This piston works in a honed 10.5 mm bore at up to 6.5 bar, from either side, and drives a gripper's rod. Heights are from the bore's floor, where it stops at one end; after 1.85 mm of travel it stops against a rim at 6.65 mm, 7.8 mm inside and 10.3 mm outside diameter. The 2.97 mm rod rises through the floor and ends at 1.8 mm, with an M1.6 thread 3.6 mm deep for a 4 mm long cap screw. An air port opens into the bore up to 1.65 mm. A spring of 6.7 mm outside diameter pushes down on the piston with 15 to 18 N; it is 8.9 mm long when its upper end is at 11.7 mm and the piston is down. The piston also carries an 8.5 × 1 O-ring and a 9 × 6 × 1.5 mm ring magnet for switches outside. Yearly need: 1,000.

Every feature is round about one axis, so the piston is turned from 7075-T6 in two chuckings and anodised.

The two stops fix its height: 6.65 − 1.85 = 4.8 mm. A hub 5.8 mm across and 1.7 mm high lands on the floor. It centres the magnet, which is glued under the head and so stays 0.2 mm off the floor, and leaves a ring-shaped space that the port can fill.

The head is 10.4 mm across. Its seal groove lies from 2.6 to 3.9 mm, so the O-ring never meets the port. The groove's root is 8.74 mm, which squeezes the 1 mm cord by 12% and keeps drag low.

The spring sits in a 7.2 mm pocket whose floor is at 2.8 mm, the height its fitted length asks for. That leaves 1 mm of metal over the rod's end, so the screw has 3 mm of thread in the rod. A 3 mm pilot bore centres the piston on it. Air could pass through that bore and the screw hole, so thread sealant goes on the screw's thread and under its head.

The model, in FreeCAD:

```python
"""Piston. The bore's floor is at z = 12.6, and +z runs up towards the spring."""

import FreeCAD as App
import Part
from FreeCAD import Vector

STROKE = 1.85  # of the piston, between its two stops
LEAD_IN = 0.3
BORE_PLAY = 0.1  # of the piston, before the anodising takes 0.035 of it
BORE_D, BORE_FLOOR, BORE_TOP = 10.5, 12.6, 19.25
ROD_D = 3
ROD_END = 14.4
GLAND_W = 1.3
SLIDING_GAP = 0.88
PISTON_GLAND_D = BORE_D - 2 * SLIDING_GAP
PISTON_D = BORE_D - BORE_PLAY
HUB_D, PISTON_LOW, PISTON_HIGH, SCREW_HOLE_D = 5.8, 14.3, BORE_TOP - STROKE, 1.8
PISTON_SEAL_Z = (PISTON_LOW + PISTON_HIGH) / 2
SPRING_Z = 15.4
SPRING_POCKET_D = 7.2


def turned(outline):
    """The section of a turned piece from its (radius, z) corners."""
    points = [Vector(x, 0, z) for x, z in outline]
    return Part.Face(Part.makePolygon(points + points[:1]))


def groove(r, root, z, width):
    """The corners of a turned groove that begins at z."""
    return [(r, z), (root, z), (root, z + width), (r, z + width)]


r, hub, pocket = PISTON_D / 2, HUB_D / 2, SPRING_POCKET_D / 2
piston = turned([
    (ROD_D / 2 + LEAD_IN, BORE_FLOOR), (hub - LEAD_IN, BORE_FLOOR), (hub, BORE_FLOOR + LEAD_IN), (hub, PISTON_LOW),
    (r - LEAD_IN, PISTON_LOW), (r, PISTON_LOW + LEAD_IN), *groove(r, PISTON_GLAND_D / 2, PISTON_SEAL_Z - GLAND_W / 2, GLAND_W),
    (r, PISTON_HIGH - LEAD_IN), (r - LEAD_IN, PISTON_HIGH),
    (pocket + LEAD_IN, PISTON_HIGH), (pocket, PISTON_HIGH - LEAD_IN), (pocket, SPRING_Z), (SCREW_HOLE_D / 2, SPRING_Z),
    (SCREW_HOLE_D / 2, ROD_END), (ROD_D / 2, ROD_END), (ROD_D / 2, BORE_FLOOR + LEAD_IN),
]).revolve(Vector(0, 0, 0), Vector(0, 0, 1), 360)

result = piston
Part.show(result)
```
